- Hangs a 0.67 kg safety laser scanner upside down at a corner of a mobile robot. The scan plane must be adjustable by 2° in pitch, and the bracket must return to its place after removal.
- Datum: the scanner's vertical axis at its top face; y is the way it looks, x to its right.
- Scanner: 107 mm wide, M5 threads in both flanks at y = −2 and −36, 15 mm below the datum.
- Frame: a vertical beam face 83 mm from the axis, towards the rear left at 45° to y. Its fixings centre 38 mm along that face towards the rear right, 24 mm above the datum: two M5 threads 24 mm apart and two 4 mm dowels 48 mm apart.
- Indoors, on a moving vehicle. Quantity: 2,000 a year.

The scanner is light, so stiffness and repeatable position decide. A single blank of 3 mm S235, laser-cut and bent, gives a flat roof over the scanner, two ears down its flanks and one flange up against the beam. Zinc plating follows.

The ears leave 0.3 mm on each side of the 107 mm body, so it slips in and is then clamped by four screws. The rear pair sit in round holes and act as the pivot. The front pair have upright slots with 3 mm of travel: ±1.5 mm over the 34 mm between them is ±2.5° of pitch. The roof lies 5 mm above the scanner to leave room for that tilt. At 3 mm the ears' bends would get in the way: the scanner's upper edges would lie 2.7 mm out from the centres of the 3 mm inside radii, so they could rise only √(3² − 2.7²) = 1.3 mm; at the front of the ears, 42 mm ahead of the pivot, that would stop the upward pitch at about 1.8°, short of the 2° needed. At 5 mm the bends start 2 mm above edges that rise 1.8 mm at 2.5°.

The flange is 62 mm wide, enough to put the dowels outside the screws. The dowels fix its place and the screws only clamp. Bending tolerances would spoil this, so the dowel holes are drilled after bending, located from the holes in the ears.

The part in FreeCAD (millimetres):

```python
"""Scanner bracket. About the scanner's axis, y the way it looks, z = 0 on the underside of the roof, 5 mm above the scanner's top face: a flange is dowelled to the cross beam, and two ears hold it. It pivots on their rear screws, to level the scan plane."""

import FreeCAD as App
import Part
from FreeCAD import Vector
from math import cos, radians, sin

SIDES = (-1, 1)  # left, right; also front, rear
CLEAR_HOLE = {3: 3.4, 4: 4.5, 5: 5.5, 6: 6.6, 8: 9, 10: 11}  # ISO 273, medium
SHEET_T = 3
BEND_R = 3
DECK_X = 232
SCANNER_X = 315
SCANNER_Y = 205
SCANNER_W = 107
SCANNER_SCREWS = (-2, -36)
SCANNER_SCREW_Z = 238
HANGER_Z = 258  # the ears' bends clear the scanner's upper edges when it is pitched
HANGER_Y, HANGER_W, HANGER_PITCH, HANGER_SCREW_Z, EAR_PLAY, EAR_SLOT = 167, 62, 24, 277, 0.3, 3
HANGER_DOWELS, HANGER_DOWEL = 48, (4, 8)


def flange(at, out, t, radius, leg, angle=90):
    """Section of a bend and its leg, from the point at on the edge of a sheet; a negative angle folds down."""
    a, up = radians(abs(angle)), angle > 0

    def point(r, turn, run=0):
        y = t + radius - r * cos(turn) + run * sin(turn)
        return at + out * (r * sin(turn) + run * cos(turn)) + Vector(0, 0, y if up else t - y)

    inner, outer = [Part.Arc(point(r, 0), point(r, a / 2), point(r, a)).toShape() for r in (radius, radius + t)]
    sides = Part.makePolygon([point(radius, a), point(radius, a, leg), point(radius + t, a, leg), point(radius + t, a)])
    start = Part.makeLine(point(radius + t, 0), point(radius, 0))
    return Part.Face(Part.Wire([inner, *sides.Edges, outer, start]))


reach, q = BEND_R + SHEET_T, cos(radians(45))
ear, ear_y, ear_w = SCANNER_W / 2 + EAR_PLAY - BEND_R, sum(SCANNER_SCREWS) / 2, SCANNER_SCREWS[0] - SCANNER_SCREWS[1] + 16
beam = SCANNER_X - DECK_X
spot = lambda inward, along, z=0: Vector(q * (along - inward), -q * (inward + along), z)
middle = SCANNER_Y - HANGER_Y
near, far = middle - HANGER_W / 2, middle + HANGER_W / 2

front, back = ear_y + ear_w / 2, ear_y - ear_w / 2
points = [
    Vector(ear, front, 0),
    Vector(ear, back, 0),
    Vector(ear - 5, back, 0),
    Vector(ear - 5, back - 6, 0),
    spot(beam - reach - 5, far),
    spot(beam - reach, far),
    spot(beam - reach, near),
    spot(beam - reach - 5, near),
    Vector(5 - ear, back, 0),
    Vector(-ear, back, 0),
    Vector(-ear, front, 0),
]
sheet = Part.Face(Part.makePolygon(points + points[:1])).extrude(Vector(0, 0, SHEET_T))
sheet = sheet.cut(Part.makeCylinder(16, SHEET_T, Vector(0, ear_y - 8, 0)))

flanges = []
for s in SIDES:
    section = flange(Vector(s * ear, back, 0), Vector(s, 0, 0), SHEET_T, BEND_R, HANGER_Z - SCANNER_SCREW_Z + 9 - BEND_R, -90)
    flanges.append(section.extrude(Vector(0, ear_w, 0)))
section = flange(spot(beam - reach, near), Vector(-q, -q, 0), SHEET_T, BEND_R, HANGER_SCREW_Z + 10 - HANGER_Z - reach)
flanges.append(section.extrude(Vector(q, -q, 0) * HANGER_W))
bracket = sheet.multiFuse(flanges).removeSplitter()

# slots for the front screws, round holes for the rear ones
x, z, r = -ear - reach, SCANNER_SCREW_Z - HANGER_Z, CLEAR_HOLE[5] / 2
slot_y, pivot_y = SCANNER_SCREWS
low, high = z - EAR_SLOT / 2, z + EAR_SLOT / 2
slot = Part.Wire([
    Part.Arc(Vector(x, slot_y + r, high), Vector(x, slot_y, high + r), Vector(x, slot_y - r, high)).toShape(),
    Part.makeLine(Vector(x, slot_y - r, high), Vector(x, slot_y - r, low)),
    Part.Arc(Vector(x, slot_y - r, low), Vector(x, slot_y, low - r), Vector(x, slot_y + r, low)).toShape(),
    Part.makeLine(Vector(x, slot_y + r, low), Vector(x, slot_y + r, high)),
])
holes = [
    Part.Face(slot).extrude(Vector(-2 * x, 0, 0)),
    Part.makeCylinder(r, -2 * x, Vector(x, pivot_y, z), Vector(1, 0, 0)),
]
for pitch, d in ((HANGER_PITCH, CLEAR_HOLE[5]), (HANGER_DOWELS, HANGER_DOWEL[0] + 0.1)):
    for s in SIDES:
        holes.append(Part.makeCylinder(d / 2, SHEET_T, spot(beam, middle + s * pitch / 2, HANGER_SCREW_Z - HANGER_Z), Vector(q, q, 0)))

result = bracket.cut(holes)
Part.show(result)
```
